Logs are stored in a drawer under a wood stove's hot body. Something must keep the heat off them, and it also ties the drawer's two runners together.

Heights are from the floor, x from the stove's middle.

| Neighbour | Where |
|---|---|
| Drawer's upper edge | 260 mm |
| Two runners below, to be joined to this part | tops at 265 mm, outer faces at x ±324 |
| Hot floors above | from 370 mm |
| Front and back panels | 403.1 mm apart inside |
| M5 screw points in both panels | x ±300, 280 mm high |

A 13 mm fibre blanket, 700 × 381 mm and 0.33 kg, lies on top. The runners' front ends rest on the front panel. At the rear about 90 N hangs on the two screws when the full drawer is shut. The part must not sag onto the drawer. Dry, warm air; out of sight; 2,000 a year.

The shield is a shallow tray, open at both ends: 700 mm wide, with 25 mm flanges turned up at front and rear. The flanges meet the panels, hold the blanket in place and stiffen the long edges.

It is 0.8 mm galvanised DX51D, laser cut and bent. The zinc needs no further coat, and the runners can be spot welded to the underside.

Sag decides the thickness. Sheet and blanket weigh 0.000074 N/mm². As a plain strip over the 403 mm between the flanges, the sheet would drop about 3 mm. The drawer is 5 mm below, and the runners help further.

The screw holes are 6 mm for M5, 15 mm above the shield's underside, which allows for scatter between two bent parts and the panels. They sit at x ±300 in both flanges, so one shape serves front and rear.

The part in OpenSCAD (millimetres):

```openscad
// Heat shield. Here z is measured from its underside, 265 mm above the floor, and y from the front flange's outer face.

$fn = 96;

THIN = 0.8;
SHEET = 1.5;
M5_LOOSE = 6;
DEPTH = 420;
FRONT = 13;
BACK = DEPTH - SHEET - THIN;
SHIELD_Z = 265;
SHIELD_HALF = 350;
SHIELD_SCREWS = [for (x = [-300, 300]) [x, SHIELD_Z + 15]];

deep = BACK - FRONT - 2 * THIN;
height = 25;
eps = 0.01;

// Rectangle from the origin with its two lower corners rounded.
module tray(width, height, r) {
    hull() {
        for (x = [r, width - r])
            translate([x, r]) circle(r);
        translate([0, r]) square([width, height - r]);
    }
}

module shield() {
    difference() {
        rotate([90, 0, 90])
            linear_extrude(2 * SHIELD_HALF, center = true)
                difference() {
                    tray(deep, height, 2 * THIN);
                    translate([THIN, THIN])
                        tray(deep - 2 * THIN, height - THIN + eps, THIN);
                }

        // The screw holes pass through both flanges.
        for (p = SHIELD_SCREWS)
            translate([p[0], -eps, p[1] - SHIELD_Z])
                rotate([-90, 0, 0])
                    cylinder(d = M5_LOOSE, h = deep + 2 * eps);
    }
}

shield();
```
